The inner barrier of a wheelchair lift stands upright during travel and lies down as a bridge at floor height. A rope works it; this part, inside a post, moves the rope as the lift's lower arm turns.

Datum: the arm's pin on the post; x outward, z up, in mm.

- Pivot: an 18 hub, welded in, at (17, −186).
- A 20 mm roller on the arm, 110 from the datum, at a bearing of arm angle + 179°.
- The barrier stays up from −42° to 34° of arm angle, is 76° down at 52.5°, and is up again by 71°. By 80° it is pulled 14° beyond that, toward the platform.
- The rope pulls the barrier on a 46 mm lever; this part turns 1° for 7° of barrier.
- The rope ends in a 9 mm nipple and runs to a sheave of 18 radius at (−22, 122).
- Rope pull: up to 3.6 kN with the barrier up.
- A spring leg holds the part against the roller.
- Everything fits between arm flanges 50 apart.

4,000 a year, no greasing.

A ratio of 7 on a 46 mm lever asks for about 322 mm from pivot to rope; the nipple's hole sits at (−114, 105), 319 mm away and nearly square to the rope.

While the barrier must stay up, the track is an arc of 120 mm radius about the arm's pin. The roller runs round inside it and the lever does not move. Past 34° the track falls away and pays out rope, then returns.

With the arm at its lowest, 3.6 kN of rope presses the roller with about 9.3 kN. The lever is narrowest beside the arc, 28 mm by 6 mm, and bending and pull there add up to about 700 MPa. S355 would yield. I use 450 HB wear steel, which also stands up to the dry roller.

It is laser cut, so the track needs no machining, then preheated before the hub is welded in, and zinc-flake coated. A flared slit lets the rope leave its nipple, and a 6 mm hole takes the spring's leg. The rope swings up to 10° from the slit's middle as the lever turns. A mouth of 8 mm, measured 20 mm from the nipple's centre, would open only 6° to each side, and the rope would chafe on the cut edges; so the mouth is 12 mm wide, which gives 11°.

CAD program (FreeCAD, mm):

```python
"""Cam lever."""

import math

import FreeCAD as App
import Part
from FreeCAD import Vector

LEAN = 1.2  # of the posts; the platform stands square to them
CAM_PIN = (17, -186)
ROLLER_X = 110
ROLLER_D = 20
CAM_T = 6
CAM_EYE = (-114, 105)
CAM_RATIO = 7
HUB_D = 18
ROPE_D = 4
NIPPLE_D = 9
BRIDGE_TIMING = ((34, 0), (43, 37.5), (52.5, 76.5), (53.3, 77.5), (60, 41), (65, 18), (71, -3), (77, -10.5), (80, -13.6), (84, -13.6))  # arm angle, opening
CAM_SPRING_WIRE = 2.5
CAM_SPRING_RADIUS = 11.5
CAM_SPRING_LAST = 45  # length of the leg that hooks into the cam
OUTLINE = ((33, -202, 15), (33, -168, 10), (-8, -140, 10), (-8, -100, 0), (-72, 0, 0), (-82, 84, 0), (-103, 97, 3), (-103, 121, 3), (-124, 121, 12),
           (-146, 52, 90), (-152, -70, 120), (-108, -150, 60), (0, -202, 30))  # x, z, corner radius


def polar(r, angle):
    return r * math.cos(math.radians(angle)), r * math.sin(math.radians(angle))


def roller_on_cam(angle, opening):
    x, y = polar(ROLLER_X, angle + 180 - LEAN)
    dx, dy = x - CAM_PIN[0], y - CAM_PIN[1]
    c, s = polar(1, opening / CAM_RATIO)
    return CAM_PIN[0] + dx * c - dy * s, CAM_PIN[1] + dx * s + dy * c


def point(x, z):
    return Vector(x, 0, z)


def polygon(points):
    corners = [point(x, z) for x, z in points]
    return Part.Face(Part.makePolygon(corners + corners[:1]))


def extrude_both(face, depth):
    return face.translated(Vector(0, -depth, 0)).extrude(Vector(0, 2 * depth, 0))


def pin(x, z, diameter):
    return Part.makeCylinder(diameter / 2, 2 * CAM_T, Vector(x, -CAM_T, z), Vector(0, 1, 0))


# the plate, with its corners rounded
part = extrude_both(polygon([(x, z) for x, z, _ in OUTLINE]), CAM_T / 2)
for x, z, radius in OUTLINE:
    if radius:
        corner = [e for e in part.Edges if e.CenterOfMass.distanceToPoint(point(x, z)) < 0.01]
        part = part.makeFillet(radius, corner)

# the track that the roller runs along
start = point(*polar(ROLLER_X, 110))
end = point(*roller_on_cam(*BRIDGE_TIMING[0]))
middle = point(*polar(ROLLER_X, (110 + BRIDGE_TIMING[0][0] + 180 - LEAN) / 2))
edges = [Part.Arc(start, middle, end).toShape()]
for a, b in zip(BRIDGE_TIMING, BRIDGE_TIMING[1:]):
    middle = point(*roller_on_cam((a[0] + b[0]) / 2, (a[1] + b[1]) / 2))
    following = point(*roller_on_cam(*b))
    edges.append(Part.Arc(end, middle, following).toShape())
    end = following
edges += Part.makePolygon([end, point(40, -100), point(40, 100), start]).Edges
track = extrude_both(Part.Face(Part.Wire(edges)).makeOffset2D(ROLLER_D / 2), CAM_T)

# hub, spring leg and rope nipple
holes = [
    pin(*CAM_PIN, HUB_D + 0.2),
    pin(CAM_PIN[0] - CAM_SPRING_LAST, CAM_PIN[1] + CAM_SPRING_RADIUS + (CAM_SPRING_WIRE - 6) / 2 + 0.1, 6),
    pin(*CAM_EYE, NIPPLE_D),
]

# the rope leaves its nipple through a flared slit, which clears its swing of 10 degrees to each side
slit = extrude_both(polygon([(0, -ROPE_D / 2), (20, -1.5 * ROPE_D), (20, 1.5 * ROPE_D), (0, ROPE_D / 2)]), CAM_T)
slit.rotate(Vector(0, 0, 0), Vector(0, -1, 0), 30)
slit.translate(point(*CAM_EYE))

result = part.cut(track)
for tool in holes + [slit]:
    result = result.cut(tool)
result = result.removeSplitter()
Part.show(result)
```
